- Frames a 7 inch touchscreen on the sloping front of a laboratory distillation apparatus, and carries it.
- Datum: centre of the housing's front face, z outward.
- Housing: face 252 × 132 mm, wall 3 mm, opening 194 × 108 mm. It has four 3.4 mm holes at x ±106, y −30 and +40, reached from inside.
- Screen module, back to front: board 190 × 104 × 1.6 mm; glass block 165 × 100 × 7.1 mm; display 154 × 86 mm, raised 1.8 mm more. The board has 3.2 mm holes at x ±89, y ±46.
- The whole display must show, and the glass block's edge must not.
- Finger pressure up to 20 N; wiped with damp cloths.
- 120 a year.

The bezel has to locate a stepped module from behind and look finished in front. At 120 a year a mould is hard to repay, so it is printed in PA12, filled and painted.

Three pockets follow the module with 1 mm to spare in length and width: 191 × 105, 166 × 101 and a 155 × 87 window. A 2 mm lip covers the glass block's edge by 5 mm at the sides, and the display lies 0.5 mm below the front. Left open, the 0.5 mm gap round the display would let water from a damp cloth run through to the board. So before the module goes in, a 1 mm bead of neutral-cure silicone is laid round the glass block's front, midway under the lip, and the module is screwed down while the bead is wet; the 0.3 mm gap there presses it about 2.6 mm wide. The bead also bonds the module in, so module and bezel are replaced together.

The module goes in from the back. Four 2.9 mm tapping screws hold its board in 2.3 mm pilots, with 6.4 mm of thread; even with a 20 N press at a corner, one screw takes less than 20 N. Four more pilots take the housing's screws, 6.5 mm deep in the nylon.

The rim is 6 mm thick and measures 254 × 132: as high as the housing's face, and 1 mm over it at each side. From there the front slopes up to 13 mm round the display, which gives the screws depth without a thick edge.

The model, in FreeCAD:

```python
"""Bezel."""

import FreeCAD as App
import Part
from FreeCAD import Vector

PLASTIC_PILOT = 2.3  # for 2.9 tapping screws
POD_W = 254
POD_H = 132
POD_WALL = 3
BEZEL_RIM, BEZEL_T, BEZEL_FACE = 6, 13, (206, 104)
SCREEN, SCREEN_GLASS, SCREEN_BOARD = (154, 86), (165, 100), (190, 104)
BOARD_T = 1.6
Z = Vector(0, 0, 1)


def corners(length, width, z=0):
    return [Vector(x * length / 2, y * width / 2, z) for x in (-1, 1) for y in (-1, 1)]


BEZEL_SCREWS = [Vector(x, y, -POD_WALL) for x in (-106, 106) for y in (-30, 40)]
SCREEN_SCREWS = corners(178, 92, 2)


def rounded_rectangle(length, width, radius, z):
    x, y = length / 2, width / 2
    u, v = x - radius, y - radius
    return Part.Wire([
        Part.makeLine(Vector(-u, -y, z), Vector(u, -y, z)),
        Part.makeCircle(radius, Vector(u, -v, z), Z, 270, 360),
        Part.makeLine(Vector(x, -v, z), Vector(x, v, z)),
        Part.makeCircle(radius, Vector(u, v, z), Z, 0, 90),
        Part.makeLine(Vector(u, y, z), Vector(-u, y, z)),
        Part.makeCircle(radius, Vector(-u, v, z), Z, 90, 180),
        Part.makeLine(Vector(-x, v, z), Vector(-x, -v, z)),
        Part.makeCircle(radius, Vector(-u, -v, z), Z, 180, 270),
    ])


def slab(length, width, z0, z1):
    return Part.makeBox(length, width, z1 - z0, Vector(-length / 2, -width / 2, z0))


def holes(points, d, depth=8):
    """Blind holes going up from these points, begun 0.5 below them."""
    return [Part.makeCylinder(d / 2, depth + 0.5, point - Z * 0.5) for point in points]


bezel = Part.makeLoft([
    rounded_rectangle(POD_W, POD_H, 3, BEZEL_RIM),
    rounded_rectangle(*BEZEL_FACE, 3, BEZEL_T),
], True)
rim = Part.Face(rounded_rectangle(POD_W, POD_H, 3, 0)).extrude(Z * BEZEL_RIM)
bezel = bezel.fuse(rim)
bezel = bezel.cut(slab(SCREEN[0] + 1, SCREEN[1] + 1, 0, BEZEL_T))
bezel = bezel.cut(slab(SCREEN_GLASS[0] + 1, SCREEN_GLASS[1] + 1, 0, BEZEL_T - 2))  # leaves 0.3 under the lip for the sealant
bezel = bezel.cut(slab(SCREEN_BOARD[0] + 1, SCREEN_BOARD[1] + 1, 0, 2 + BOARD_T))
bezel = bezel.cut(holes(SCREEN_SCREWS, PLASTIC_PILOT, 9))
bezel = bezel.cut(holes(BEZEL_SCREWS, PLASTIC_PILOT, POD_WALL + 7.5))

result = bezel
Part.show(result)
```
